Between a robot's tool face and the arm that grips its welding torch sits an adapter. Take x and y from the tool axis. The tool face has a 31.5 mm pilot bore 5 deep, four M6 threads on a 50 circle at 45°, and a 6 mm dowel at (25, 0) that stands 10 mm out. The torch arm's foot is a block from x = −37 to −23.5 and 38 wide, with M5 threads at (−29.5, ±7) and 4 mm dowel holes at (−28, ±15), all open toward the adapter. An 18 mm cable runs through the middle. Tool and holder weigh up to 6 kg, with their centre of mass 100 mm out from the tool face; reckon with 2 g. The torch must return to its place after a change. 300 a year.

The arm's threads open toward the adapter, so its screws must come from the robot's side and be sunk there. That sets the thickness: 6 mm for the M5 heads and 8 mm under them make 14.

The load is 6 × 2 × 9.81 = 118 N, 86 mm above the plate, or 10 N m. If the foot tips over its inner edge, 6 mm from the screws, each sees about 0.85 kN, which an M5 holds easily.

I turn a 74 mm disc from 6061, since weight here counts against the payload, and anodise it with the fits masked. A spigot of 31.5 mm, 4 long, and a reamed 6 mm hole place it on the robot. Two reamed 4 mm holes hold the dowels that place the arm. The M6 heads stand on the outer face and clear the arm's foot by 0.8 mm. The 26 mm bore has 1 mm chamfers for the cable.

The part in build123d (millimetres):

```python
"""Holder plate."""

import math
from collections import namedtuple
from build123d import *

LEAD_IN = 0.6
PITCH = {3: 0.5, 4: 0.7, 5: 0.8, 6: 1, 8: 1.25, 10: 1.5, 12: 1.75, 14: 2, 16: 2}
TAP_DRILL = {3: 2.5, 4: 3.3, 5: 4.2, 6: 5, 8: 6.8, 10: 8.5, 12: 10.2, 16: 14}
CLEAR = {3: 3.4, 4: 4.5, 5: 5.5, 6: 6.6, 8: 9, 10: 11, 14: 15.5, 16: 18}
DRILL_POINT = 140
PORT_THREAD = 10


def circle_of(n, pcd, start=0, centre=(0, 0)):
    return [polar(pcd / 2, start + 360 * k / n, centre) for k in range(n)]


def polar(r, angle, centre=(0, 0)):
    return centre[0] + r * math.cos(math.radians(angle)), centre[1] + r * math.sin(math.radians(angle))


def moved(points, centre=(0, 0), angle=0):
    return [polar(math.hypot(u, v), math.degrees(math.atan2(v, u)) + angle, centre) for u, v in points]


WAYS = {"+X": (1, 0, 0), "-X": (-1, 0, 0), "+Y": (0, 1, 0), "-Y": (0, -1, 0), "+Z": (0, 0, 1), "-Z": (0, 0, -1)}


def spot(way, level, u=0, v=0):
    """The point at that level of the axis; u and v are the other two coordinates in the order x, y, z."""
    return Vector({"X": (level, u, v), "Y": (u, level, v), "Z": (u, v, level)}[way[-1]])


def on(way, level, u=0, v=0):
    """A place on a face that looks that way."""
    return Location(Plane(spot(way, level, u, v), spot(way, 0, 1, 0), WAYS[way]))


def outline(corners, axis="Z", level=0):
    """A face from its corners (u, v) or (u, v, radius)."""
    points, arcs, edges = [spot(axis, level, *c[:2]) for c in corners], [], []
    for k, c in enumerate(corners):
        p, r = points[k], c[2] if len(c) > 2 else 0
        a, b = (points[k - 1] - p).normalized(), (points[(k + 1) % len(points)] - p).normalized()
        half = math.radians(a.get_angle(b)) / 2
        run = r / math.tan(half)
        arcs.append((p + a * run, p + (a + b).normalized() * (r / math.sin(half) - r) if r else None, p + b * run))
    for before, (start, middle, end) in zip(arcs[-1:] + arcs, arcs):
        if (start - before[2]).length > 1e-6:
            edges.append(Edge.make_line(before[2], start))
        if middle is not None:
            edges.append(Edge.make_three_point_arc(start, middle, end))
    return Face(Wire(edges))


def oblong(u0, u1, v0, v1, r=0):
    return [(u0, v0, r), (u1, v0, r), (u1, v1, r), (u0, v1, r)]


def prism(corners, axis, start, end, draft=0, edge=0):
    """The outline drawn from one level to another, narrowing by the draft, with its far edge rounded."""
    plane = Plane(on("+-"[end < start] + axis[-1], start))
    flip = plane.y_dir.dot(spot(axis, 0, 0, 1))
    flat = [(c[0], flip * c[1], *c[2:]) for c in corners]
    clockwise = sum(a[0] * b[1] - a[1] * b[0] for a, b in zip(flat, flat[1:] + flat[:1])) < 0
    face, along = outline(flat[::-1] if clockwise else flat), Vector(0, 0, abs(end - start))
    solid = Solid.extrude_taper(face, along, draft) if draft else Solid.extrude(face, along)
    return (solid.fillet(edge, solid.faces().sort_by(Axis.Z)[-1].edges()) if edge else solid).moved(plane.location)


def turned(profile, way="+Z", level=0, u=0, v=0):
    """A body of revolution from its half section (radius, height) or (radius, height, corner radius)."""
    return Solid.revolve(outline(profile, "Y"), 360, Axis.Z).moved(on(way, level, u, v))


def turned_about(corners, centre, angle):
    return [(*p, *c[2:]) for p, c in zip(moved([c[:2] for c in corners], centre, angle), corners)]


Seat = namedtuple("Seat", "way level d depth at rise cored fit", defaults=((0, 0), 0, 0, False))  # a round face or bore; fit: H7, with a lead-in
Flat = namedtuple("Flat", "way level corners rise")  # an open face or a pocket with round corners
Holes = namedtuple("Holes", "way level at d depth kind sink rise", defaults=("through", 0, 0))  # kind: through, blind, reamed, reamed blind, tapped, tapped through, port (drilled through, tapped at its mouth), blind port
Channel = namedtuple("Channel", "way level ends width depth")  # a straight groove with round ends
Groove = namedtuple("Groove", "way level d width depth")  # a ring groove about the axis; d: its middle


def drill_size(holes):
    if holes.kind.startswith("reamed"):
        return round(holes.d - (0.5 if holes.d > 13 else 0.2), 1)
    return holes.d if holes.kind in ("through", "blind") else TAP_DRILL[holes.d]


def drilled_depth(holes):
    return holes.depth + (2.5 * PITCH[holes.d] if holes.kind == "tapped" else 2 * (holes.kind == "reamed blind"))


def thread_depth(cut):
    return max(PORT_THREAD, 1.25 * cut.d) if cut.kind.endswith("port") else cut.depth


def cutters(cut):
    sign = 1 if cut.way[0] == "+" else -1
    if isinstance(cut, Channel):
        (a, b), r = cut.ends, cut.width / 2
        corners = turned_about(oblong(-r, math.dist(a, b) + r, -r, r, r), a, math.degrees(math.atan2(b[1] - a[1], b[0] - a[0])))
        return [prism(corners, cut.way, cut.level - sign * cut.depth, cut.level + sign * 0.5)]
    if isinstance(cut, Groove):
        return [turned(oblong((cut.d - cut.width) / 2, (cut.d + cut.width) / 2, -cut.depth, 0.5), cut.way, cut.level)]
    top = cut.rise + 0.5
    if isinstance(cut, Flat):
        return [prism(cut.corners, cut.way, cut.level, cut.level + sign * top)]
    if isinstance(cut, Seat):
        r = cut.d / 2
        mouth = [(r, -LEAD_IN), (r + LEAD_IN, 0), (r, 0)] if cut.fit else []
        return [turned([(0, -cut.depth), (r, -cut.depth), *mouth, (r, top), (0, top)], cut.way, cut.level, *cut.at)]
    r, depth, stepped = cut.d / 2, drilled_depth(cut), cut.kind in ("tapped", "reamed blind", "port", "blind port")
    core, finished = drill_size(cut) / 2 if stepped else r, thread_depth(cut)
    end = [(0, -depth - core / math.tan(math.radians(DRILL_POINT / 2))), (core, -depth)] if stepped or cut.kind == "blind" else [(0, -depth - 0.5), (r, -depth - 0.5)]
    thread = [(core, -finished), (r, -finished)] if stepped else []
    head = [(r, 0), (cut.sink / 2, 0), (cut.sink / 2, top)] if cut.sink else [(r, top)]
    return [turned([*end, *thread, *head, (0, top)], cut.way, cut.level, *at) for at in cut.at]


def machine(cuts):
    """Takes the features away from the part that is being built."""
    for cut in cuts.values():
        add(cutters(cut), mode=Mode.SUBTRACT)


LINER_BORE = 26


def chamfered(profile):
    """The half section with a chamfer at each corner that has a third number."""
    out = []
    for k, c in enumerate(profile):
        p = Vector(*c[:2])
        out += [tuple(p + (Vector(*profile[(k + s) % len(profile)][:2]) - p).normalized() * c[2])[:2] for s in (-1, 1)] if len(c) > 2 else [c]
    return out


TOOL_PILOT = 31.5
TOOL_SCREWS = circle_of(4, 50, 45)
TOOL_DOWEL = (25, 0)
HOLDER_T, HOLDER_SCREWS = 14, [(-29.5, 7), (-29.5, -7)]
HOLDER_DOWEL = (4, 14)
HOLDER_DOWELS = [(-28, 15), (-28, -15)]
HOLDER = chamfered([(LINER_BORE / 2, -4, 1), (TOOL_PILOT / 2 - 0.015, -4, 0.5), (TOOL_PILOT / 2 - 0.015, 0), (37, 0, 0.5), (37, HOLDER_T, 0.5), (LINER_BORE / 2, HOLDER_T, 1)])
HOLDER_CUTS = {"arm screws": Holes("-Z", 6, HOLDER_SCREWS, CLEAR[5], HOLDER_T - 6, sink=9.5, rise=6), "flange screws": Holes("-Z", 0, TOOL_SCREWS, CLEAR[6], HOLDER_T), "dowel hole": Holes("-Z", 0, [TOOL_DOWEL], 6.02, HOLDER_T, "reamed"),
               "arm dowels": Holes("-Z", 0, HOLDER_DOWELS, HOLDER_DOWEL[0], HOLDER_T, "reamed")}

with BuildPart() as plate:
    add(turned(HOLDER))
    machine(HOLDER_CUTS)

result = plate.part
```
